Each door of a toy fridge is held shut by a magnet, which needs a holder.
- The holder sits on a 9 mm MDF board. Its datum is the line where that board meets the plane of the shut door's inner face.
- A 6 mm steel disc in the door is centred 8.5 mm from the board. A second board, square to it, is also 8.5 mm from the disc's centre.
- The magnet is bought: 6 mm across, 3 mm thick, countersunk for a 2 x 10 mm screw. It must lie within 1 mm of the disc's centre line and never come out.
- The holder may stand 20 mm off its board and reach 40 mm back from the door. A screw in the second board, 44 mm back, is driven past it.
- The closing door can push it with 60 N, and a child pull it with 90 N in any direction.
- No screw may come through the board.
- 40,000 a year.

A swallowed magnet is the real danger, so it gets two fixings. It is glued in a flat seat, 6.1 mm wide and 3.1 mm deep, and screwed through its middle into beech. The block is cut from strip with the grain across its 27 mm width, so that screw bites across the grain. The magnet sits 8 mm from the board, within 1 mm of the disc's centre line.

Four screws hold the block, in two rows 10 mm apart, 20 and 31 mm behind the door. Their heads are sunk 2.5 mm: a 19 mm screw then enters the board by 6.5 mm instead of 4, and still stops inside it. Pushed with 60 N, each front screw is pulled with 60 x 8 x 17 / (2 x (17² + 6²)) = 13 N; it should hold about 110.

Prising is the weak case. With a single row of screws, a 90 N pull off the board at the front edge would put about 174 N on the front one, against the 110 it should hold, and a block torn off takes the magnet with it. So the block is 27 mm wide, not the 17 that one row needs, with the added width and the second row on the side away from the second board. Each front screw then takes 90 x 37 x 17 / (2 x (17² + 6²)) = 87 N. It must not grow deeper to gain more, or it would cover the screw in the second board.

The second board lies on one side of the upper door's block and on the other side of the lower door's, so the block comes in two hands, 20,000 a year of each. Blank and screw holes are the same; only the magnet's hole moves, by 10 mm. The boards' designer is asked for two more pilot holes under each block, 2.1 mm wide and 7.1 mm deep, 10 mm beside the first two and away from the second board.

The model, in CadQuery:

```python
"""Fridge catch. The door meets the face z = 0; the face y = 0 is screwed to its board."""

import cadquery as cq

CLEAR_D = 3.3
PILOT_SPARE = 0.6
MAGNET_SCREW = 10
MAGNET_PILOT_D = 1.4
GLUE_GAP = 0.1
MAGNET_D = 6
MAGNET_H = 3
BLOCK_W = 15
BLOCK_L = 27
HAND = 1  # the upper door's block, with its added width towards +x; -1 makes the lower door's
BLOCK_MAGNET = 8
BLOCK_DEEP, BLOCK_SCREW_ZS, BLOCK_SINK_D, BLOCK_SINK = 37, (20, 31), 6, 2.5  # four sunk screws hold a fridge catch
BLOCK_PITCH = 10  # between the two rows of screws; the magnet is in line with one row
BLOCK_SCREWS = [(z, x) for z in BLOCK_SCREW_ZS for x in (0, HAND * BLOCK_PITCH)]

block = (
    cq.Workplane("XY", origin=(HAND * BLOCK_PITCH / 2, 0, 0))
    .box(BLOCK_L, BLOCK_W, BLOCK_DEEP, centered=(True, False, False))
    .faces("<Z")
    .workplane(origin=(0, BLOCK_MAGNET, 0))
    .hole(MAGNET_D + GLUE_GAP, MAGNET_H + GLUE_GAP)
    .faces("<Z")
    .workplane(origin=(0, BLOCK_MAGNET, 0))
    .hole(MAGNET_PILOT_D, MAGNET_SCREW + PILOT_SPARE)
    .copyWorkplane(cq.Workplane("ZX", origin=(0, BLOCK_W, 0)))
    .pushPoints(BLOCK_SCREWS)
    .cboreHole(CLEAR_D, BLOCK_SINK_D, BLOCK_SINK)
)

result = block
```
